Each travelling bridge rests at its rear end on two rail blocks, through this plate. We need 10 a year, half for bridges that are mirror images.

Datum: x along the rail, from the bridge's middle; y rearward from the rail.

- Blocks below at x ±90, y 0, each with four M4 threads in a 26 mm square.
- Beam above: two 6 mm pins stand up at x ±16, y 20; M5 screws enter its bracket from below at x −38 and −53, y 0.
- Camera strip on top: M4 at x 68 and 84, y 42. Box strip: M4 at x −56 and −40, y 42.
- Sensor M8 x 1, upright, at x 42, y 40.
- M5 buffers on both ends, seated at x ±125 to strike together with those at the front.

A cable chain runs from y 83 on. The plate carries up to 105 N, must keep the bridge square, and works outdoors.

Two mirrored bridges can share one plate if it may be turned over. So every hole in the face goes right through, threads included, and the M5 holes in the ends lie at mid-thickness.

The buffers fix the length at 250 mm. In width it runs from y −20, just past the blocks, to y 56, behind the strips' screws, and stays 27 mm clear of the chain.

Strength asks little: 105 N in the middle of 180 mm is 4.7 N m, or about 3 MPa. The threads decide the thickness. At 12 mm the end holes keep 3.5 mm of metal above and below, and the sensor gets 12 mm of fine thread.

The outline is laser-cut from 6061-T6 plate, then drilled, tapped and reamed. The two pin holes are 0.03 mm under size, so the pins stay pressed in and hold the bridge square. The screws into blocks and bracket pass clearance holes. The alloy withstands the weather without paint.

CAD program (build123d, mm):

```python
"""Rear plate."""

from itertools import product as combinations
from build123d import *

X = Vector(1, 0, 0)
Z = Vector(0, 0, 1)
BOTH = (-1, 1)
CLEAR = {3: 3.4, 4: 4.5, 5: 5.5, 6: 6.6, 8: 9, 10: 11, 12: 13.5}  # ISO 273 medium


def pm(*values): return [s * v for v in values for s in BOTH]


def grid(xs, ys, zs):
    """Every point of a pattern; each argument is one value or several."""
    return [Vector(*p) for p in combinations(*(v if isinstance(v, (list, tuple)) else [v] for v in (xs, ys, zs)))]


XBEAM_Y = 410
SLOT_OFFSET = 20
RAIL_Y = XBEAM_Y - SLOT_OFFSET
RACK_Y = XBEAM_Y + SLOT_OFFSET
BLOCK15 = (34, 61.4, 28, 4.3, 26, 4, 5)
BRIDGE_T, BRIDGE_HALF, BRIDGE_BLOCK_U, BRIDGE_EDGE, BRIDGE_BACK = 12, 125, 90, 370, 446
BRACKET_FEET = (38, 53)
X_SENSOR_U = 42
CAMERA_U = 76
BOX_U = -48
STRIP_SCREW_Y = 432
MOD_HALF = 400
BRIDGE_DOWELS = pm(16)
DOWEL_PRESS = 0.03  # so much smaller is the hole that keeps a dowel
END_BLOCK = 20
TRAY_SCREW = MOD_HALF + END_BLOCK / 2
FROM_BASE = (Align.CENTER, Align.CENTER, Align.MIN)
CUT = Mode.SUBTRACT


def boss(d, length, points, way=Z, mode=Mode.ADD):
    """Cylinders that start at the points and run along way."""
    with Locations(*[Plane(Vector(p), z_dir=way) for p in points]):
        Cylinder(d / 2, length, align=FROM_BASE, mode=mode)


def holes(d, depth, points, way=-Z):
    boss(d, depth, points, way, CUT)


def outline(points, corner=0, mode=Mode.ADD):
    """A closed polygon in the running sketch, its corners rounded; a point's third value is a radius of its own."""
    area = sum(a[0] * b[1] - a[1] * b[0] for a, b in zip(points, [*points[1:], points[0]]))
    shape = Face(Wire.make_polygon([p[:2] for p in (points if area > 0 else points[::-1])]))
    radii = [(*p, corner)[2] for p in points]
    for radius in sorted(set(radii) - {0}):
        shape = shape.fillet_2d(radius, [shape.vertices().sort_by_distance(p[:2])[0] for p, r in zip(points, radii) if r == radius])
    add(shape, mode=mode)


def bridge_plate(corners, out):
    """y is measured from the rail; out is the sign of y on the pins' side, here 1 for rearward."""
    with BuildSketch() as sketch:
        outline(corners, 5)
    extrude(sketch.sketch, BRIDGE_T / 2, both=True)
    holes(CLEAR[4], BRIDGE_T, grid(pm(*(BRIDGE_BLOCK_U + k for k in pm(BLOCK15[4] / 2))), pm(BLOCK15[4] / 2), BRIDGE_T / 2))
    holes(6 - DOWEL_PRESS, BRIDGE_T, grid(BRIDGE_DOWELS, out * (TRAY_SCREW - RAIL_Y), BRIDGE_T / 2))  # the dowels keep the bridge square
    for s in BOTH:
        holes(5, 13, [(s * BRIDGE_HALF, 0, 0)], X * -s)


near, far, top = BRIDGE_EDGE - RAIL_Y, BRIDGE_BACK - RAIL_Y, BRIDGE_T / 2
with BuildPart() as plate:
    bridge_plate([(-BRIDGE_HALF, near), (BRIDGE_HALF, near), (BRIDGE_HALF, far), (-BRIDGE_HALF, far)], 1)
    holes(CLEAR[5], BRIDGE_T, grid([-u for u in BRACKET_FEET], 0, top))
    holes(4, BRIDGE_T, grid([u + k for u in (CAMERA_U, BOX_U) for k in pm(8)], STRIP_SCREW_Y - RAIL_Y, top))
    holes(8, BRIDGE_T, [(X_SENSOR_U, RACK_Y - RAIL_Y, top)])

result = plate.part
```
